An unloading robot carries its arms on a hollow welded aluminium boom. This part closes the boom's underside, ahead of the carriage that it rides on.

- It lies between two side walls, 231 mm apart inside. Lengths count from the rear face of the cross plate at the front; a bulkhead's front face stands at 465 mm.
- The side walls reach 6 mm below the floor's upper face.
- The side walls rise 276 mm above the floor. With one arm swung out, about 220 Nm twists it.
- A gloved hand must reach in from below, both close behind the cross plate and further back, to hold nuts and lay cables.
- An air distributor 44 mm wide stands on the floor from 417 to 443 mm. One M4 screw holds it, on the centre line at 435 mm.
- Dry factory hall; 20 a year.

The floor has to carry shear between two walls and still let a hand through. I cut it by laser from 2 mm 5052-H32, which welds well, and weld it to both walls, the cross plate and the bulkhead. It is a flat 231 × 465 mm plate that fills the space between them. The walls stand 4 mm below its underside, which leaves a corner for the weld.

Two openings of 120 × 130 mm give access. Their 45 mm corners avoid sharp notches. Strips of 55 mm remain beside each opening and 50 mm between them.

The twist gives a shear flow of 220,000 / (2 × 231 × 276) = 1.7 N/mm, or about 400 N across the floor. Each side strip takes 200 N at half the opening's length, 65 mm: 13,000 / (2 × 55.5² / 6) = 13 MPa. So 2 mm is enough.

The distributor's 4.5 mm hole lies in the solid part behind the second opening.

CAD program (build123d, mm):

```python
"""Boom floor.

y counts from the cross plate's front face, 5 mm ahead of the rear face that the brief counts from; z = 0 is the floor's underside.
"""

import math
from collections import namedtuple
from build123d import *

X, Y, Z = Vector(1, 0, 0), Vector(0, 1, 0), Vector(0, 0, 1)
CUT = Mode.SUBTRACT
CLEARANCE = {3: 3.4, 4: 4.5, 5: 5.5, 6: 6.6, 8: 9}
HEAD_D = {3: 5.5, 4: 7, 5: 8.5, 6: 10, 8: 13}
DRILL_POINT = 118
BOOM_W = 240
BOOM_T = 3
ROOF_T = 1.5
BOOM_IN = BOOM_W / 2 - ROOF_T - BOOM_T
BULKHEAD_Y = (470, 894)
FLOOR_T = 2
HAND_HOLE = (120, 130)
TEE_Y = 440
CROSS_T = 5
Drilling = namedtuple("Drilling", "kind at along d depth blind pitch sink counterbore screw", defaults=(False, 0, 0, None, 0))


def at(origin, z=Z, x=None):
    """A place whose z points along z."""
    return Location(Plane(origin, x_dir=x or (Y if abs(z.X) > 0.9 else X), z_dir=z))


def clear(points, along, m, depth, counterbore=0, sunk=False):
    """Clearance holes for screws of size m, entered from the side of the head."""
    recess = (math.ceil(HEAD_D[m] + 1), counterbore) if counterbore else None
    return [Drilling("drill", Vector(p), along, CLEARANCE[m], depth, sink=2.24 * m * sunk, counterbore=recess, screw=m) for p in points]


def pilot(hole):
    """Diameter and full depth of the drill that goes first."""
    if hole.kind == "tap":
        return round(hole.d - hole.pitch + 0.01, 1), hole.depth + 3 * hole.pitch * hole.blind
    if hole.kind == "ream":
        return round(hole.d) - (0.2 if hole.d > 6 else 0.1), hole.depth + hole.blind
    return hole.d, hole.depth


def point_length(d):
    return d / 2 / math.tan(math.radians(DRILL_POINT / 2))


def half_section(profile):
    """The sketch of a round piece from (diameter, z) corners."""
    return Face(Wire.make_polygon([(d / 2, 0, z) for d, z in profile]))


def drill(holes):
    """Cuts holes into the part being built."""
    cutters = []
    for h in holes:
        rim = [(h.d, 0)]
        if h.sink:
            rim = [(h.sink, 0), (h.d, (h.sink - h.d) / 2)]
        if h.counterbore:
            rim = [(h.counterbore[0], 0), h.counterbore, (h.d, h.counterbore[1])]
        floor = [(0, h.depth)]
        if h.blind and h.kind != "bore":
            d, depth = pilot(h)
            floor = [(d, h.depth), (d, depth)] * (d < h.d) + [(0, depth + point_length(d))]
        cutters.append(at(h.at, h.along) * Solid.revolve(half_section([(0, 0), *rim, (h.d, h.depth), *floor]), 360, Axis.Z))
    add(cutters, mode=CUT)


with BuildPart() as part:
    with BuildSketch():
        Polygon((-BOOM_IN, CROSS_T), (BOOM_IN, CROSS_T), (BOOM_IN, BULKHEAD_Y[0]), (-BOOM_IN, BULKHEAD_Y[0]), align=None)
        with Locations((0, 130), (0, 310)):
            RectangleRounded(*HAND_HOLE, 45, mode=CUT)
    extrude(amount=FLOOR_T)
    drill(clear([(0, TEE_Y, 0)], Z, 4, FLOOR_T))

result = part.part
```
